To take the play out of a turntable's gears, the wheel is split, and this is the half that springs turn against the pinion's other flank. On the wheel's axis, from the fixed half's face at z = 0, it turns on that half's acetal boss of 37.8 mm, in a gap 4 mm high under the hub's 42 mm flange; the fixed half has 72 teeth, module 1, 20°, thinned by 0.1 mm, and the steel pinion has 18 at 45 mm. Three springs, 4 mm thick and 11.8 mm long when fitted, lie at 27 mm radius, half sunk in the fixed half, and press with 4 N each; a 3 mm pin at that radius, 60° from a spring, keeps the halves wound during assembly, and it all runs dry, one a year.

It only moves by the teeth's play, 0.2 mm at 36 mm radius or 0.32°, but it must do so freely and without oil. Acetal slides well dry on the steel pinion. On the boss it meets acetal, which is a worse pair, with a friction of up to about 0.4. The teeth press it there with 9 / cos 20° = 9.6 N, so friction takes 0.4 × 9.6 × 19 = 73 N mm of the springs' 3 × 4 × 27 = 324 N mm; it still turns freely, and so short a way hardly wears it. I turn a ring and hob its teeth on the bore, with the fixed half's 72 teeth and thinning, so both halves mesh alike.

The ring is 3.8 mm thick in the 4 mm gap and its bore is 38 mm, so it neither binds nor tilts much. The springs load its teeth with 3 × 4 × 27 / 36 = 9 N, which is little for this width.

Three pockets, 4.6 mm wide and 2.2 mm deep, take the springs' upper halves and leave a 1.6 mm roof. Their corners are relieved, so a spring's flat end seats fully. A 3 mm hole through the ring takes the winding pin.

The part in FreeCAD (millimetres):

```python
"""Loose wheel. It turns on the wheel's boss, under the hub's flange."""

import math
import FreeCAD as App
import Part
from FreeCAD import Vector

LEAD_IN = 0.5  # chamfer on the bore's lower edge
MODULE = 1
WHEEL_TEETH = 72
BACKLASH = 0.1
WHEEL_T = 8
FIXED_T, WHEEL_BOSS_D, LOOSE_PLAY = 4, 38, 0.2
LOOSE_T = WHEEL_T - FIXED_T - LOOSE_PLAY
TAKE_UP = math.degrees(2 * BACKLASH / (MODULE * WHEEL_TEETH / 2))  # the play of both gears' teeth, at the wheel
SPRINGS = 3
SPRING_R = 27
SPRING_FREE = 14
SPRING_L = SPRING_FREE - SPRING_R * math.radians(360 / WHEEL_TEETH - TAKE_UP)  # wound by one tooth
SPRING_SEAT = (SPRING_L - SPRING_R * math.radians(TAKE_UP)) / 2
POCKET_L, POCKET_W, POCKET_DEEP, POCKET_RELIEF = SPRING_FREE + 0.2, 4.6, 2.2, 2
WINDING_D = 3  # a drill's shank through both halves keeps them wound until they are in mesh


def polar(radius, angle):
    return Vector(radius * math.cos(math.radians(angle)), radius * math.sin(math.radians(angle)), 0)


def gear_outline(teeth):
    """Involute teeth of 20 degrees, the first on +X."""
    pitch, pressure = MODULE * teeth / 2, math.radians(20)
    base, tip, root = pitch * math.cos(pressure), pitch + MODULE, pitch - 1.25 * MODULE
    involute = lambda a: math.tan(a) - a
    half = lambda r: math.degrees((math.pi * MODULE / 2 - BACKLASH) / (2 * pitch) + involute(pressure) - involute(math.acos(base / r)))
    radii = (root, (root + tip) / 2, tip)
    step = 360 / teeth
    edges = []
    for k in range(teeth):
        turn = k * step
        left, right = [[polar(r, turn + side * half(r)) for r in radii] for side in (1, -1)]
        edges += [
            Part.Arc(*right).toShape(),
            Part.Arc(right[2], polar(tip, turn), left[2]).toShape(),
            Part.Arc(*reversed(left)).toShape(),
            Part.Arc(left[0], polar(root, turn + step / 2), polar(root, turn + step - half(root))).toShape(),
        ]
    return Part.Face(Part.Wire(edges))


SPRING_TURNS = [360 * k / SPRINGS for k in range(SPRINGS)]
WINDING_HOLE = polar(SPRING_R, 180 / SPRINGS)


def spring_pockets(side):
    """Half a room for each spring; it ends at the spring's seat, behind (-1) or ahead (1), where reliefs clear the corners."""
    x, y, r = POCKET_W / 2, POCKET_L / 2, POCKET_RELIEF / 2
    outline = Part.Wire([
        Part.makeLine(Vector(-x, -y, 0), Vector(x, -y, 0)),
        Part.Arc(Vector(x, -y, 0), Vector(x + r, -y + r, 0), Vector(x, -y + 2 * r, 0)).toShape(),
        Part.makeLine(Vector(x, -y + 2 * r, 0), Vector(x, y - 2 * r, 0)),
        Part.Arc(Vector(x, y - 2 * r, 0), Vector(x + r, y - r, 0), Vector(x, y, 0)).toShape(),
        Part.makeLine(Vector(x, y, 0), Vector(-x, y, 0)),
        Part.Arc(Vector(-x, y, 0), Vector(-x - r, y - r, 0), Vector(-x, y - 2 * r, 0)).toShape(),
        Part.makeLine(Vector(-x, y - 2 * r, 0), Vector(-x, -y + 2 * r, 0)),
        Part.Arc(Vector(-x, -y + 2 * r, 0), Vector(-x - r, -y + r, 0), Vector(-x, -y, 0)).toShape(),
    ])
    pocket = Part.Face(outline).translated(Vector(SPRING_R, side * (SPRING_SEAT - POCKET_L / 2), 0))
    return [pocket.rotated(Vector(0, 0, 0), Vector(0, 0, 1), turn) for turn in SPRING_TURNS]


wheel = gear_outline(WHEEL_TEETH).extrude(Vector(0, 0, LOOSE_T))
wheel = wheel.cut(Part.makeCylinder(WHEEL_BOSS_D / 2, LOOSE_T))
bore_edge = max((e for e in wheel.Edges if e.CenterOfMass.z < 0.01), key=lambda e: e.Length)
wheel = wheel.makeChamfer(LEAD_IN, [bore_edge])
for pocket in spring_pockets(1):
    wheel = wheel.cut(pocket.extrude(Vector(0, 0, POCKET_DEEP)))
wheel = wheel.cut(Part.makeCylinder(WINDING_D / 2, LOOSE_T, WINDING_HOLE))

result = wheel
Part.show(result)
```
